This part closes the rear of a lift cart's welded base and joins what meets there. Measure x forward from its rear face, y from the middle, and z up from its underside.
- Two roller rails, steel channels 48 high, butt against it at x = 5 and stand at z = 5. They lie between y = 170 and 205 on each side.
- Two swivel castors sit below, centred at x = 53, y = ±192. Their plates are 92 x 112, with four M8 bolts on 71 x 84. A 3 mm pad is welded between.
- Two cheeks at y = ±(25 to 33) hang below, with top edges from x = 72 to 158. They share a cylinder's 37 kN thrust with a beam further forward.
- Handle brackets join the back at z = 11 to 49.
- A 10 mm shaft turns through it at y = -65, z = 48.
- A castor may carry 2.4 kN on uneven floor. Stay within 520 mm of width. 2,000 a year.

One bent sheet can be both the wall that the rails and brackets meet and the floor that the castors hang from. I make it an L of 5 mm S355, laser-cut and bent, 500 mm wide so that it covers both castor plates.

The floor runs 115 mm forward, past the castor plates. A 280 mm wide tongue carries it to 155 mm, which gives each cheek 83 mm of seam instead of 43. The wall is 59 mm high: that leaves 6 mm above the rails for a weld, and nearly as much above the shaft's 10.3 mm hole.

The bend's inside radius would hold the rails' square ends off, so a window is cut through the bend at each rail. The castor holes are drilled and tapped after welding, through floor and pad together. That gives M8 a full 8 mm of thread and needs no loose nuts.

The model, in CadQuery:

```python
"""Rear member."""

import cadquery as cq

SIDES = (-1, 1)
PIVOT = (423, 195)
PLATE_T = 5
RAIL_H = 48
RAIL_W = 35
RAIL_Y = 205
DECK_W = 500
RAIL_Z = PIVOT[1] - RAIL_H / 2
MEMBER_W, MEMBER_Z, MEMBER_R = DECK_W, RAIL_Z - PLATE_T, 10
REAR_X, REAR_LEG, REAR_H, REAR_TONGUE = -470, 115, 59, (40, 280)
RAIL_SEAT, RAIL_SEAT_Y = (2 * PLATE_T, RAIL_W + 1, 2 * PLATE_T), RAIL_Y - RAIL_W / 2  # windows in the bend
CASTOR_X = -417
CASTOR_Y = 192
CASTOR_HOLES = (71, 84)
CASTOR_BOLT_D = 8
SHAFT_D, SHAFT_PLAY, SHAFT = 10, 0.3, (-65, 214)


def strip(thick, height, leg):
    """The section of a bent sheet; the inside radius is one thickness."""
    return (
        cq.Workplane("XZ")
        .moveTo(0, height)
        .lineTo(0, 2 * thick)
        .tangentArcPoint((2 * thick, 0), relative=False)
        .lineTo(leg, 0)
        .lineTo(leg, thick)
        .lineTo(2 * thick, thick)
        .tangentArcPoint((thick, 2 * thick), relative=False)
        .lineTo(thick, height)
        .close()
    )


def castor_bolts():
    return [(CASTOR_X + i * CASTOR_HOLES[0] / 2, s * CASTOR_Y + j * CASTOR_HOLES[1] / 2) for s in SIDES for i in SIDES for j in SIDES]


member = (
    strip(PLATE_T, REAR_H, REAR_LEG)
    .extrude(MEMBER_W / 2, both=True)
    .edges("(|Z and >X) or (|X and >Z)")
    .fillet(MEMBER_R)
)

tongue = (
    cq.Workplane("XY")
    .center(REAR_LEG + REAR_TONGUE[0] / 2, 0)
    .rect(*REAR_TONGUE)
    .extrude(PLATE_T)
)
member = member.union(tongue)

seats = (
    cq.Workplane("XY", origin=(0, 0, PLATE_T))
    .pushPoints([(PLATE_T, s * RAIL_SEAT_Y) for s in SIDES])
    .box(*RAIL_SEAT)
)
member = member.cut(seats)

bolts = (  # M8
    cq.Workplane("XY")
    .pushPoints([(x - REAR_X, y) for x, y in castor_bolts()])
    .circle(CASTOR_BOLT_D / 2)
    .extrude(PLATE_T)
)
member = member.cut(bolts)

shaft = (
    cq.Workplane("YZ")
    .moveTo(SHAFT[0], SHAFT[1] - MEMBER_Z)
    .circle((SHAFT_D + SHAFT_PLAY) / 2)
    .extrude(PLATE_T)
)
member = member.cut(shaft)

result = member
```
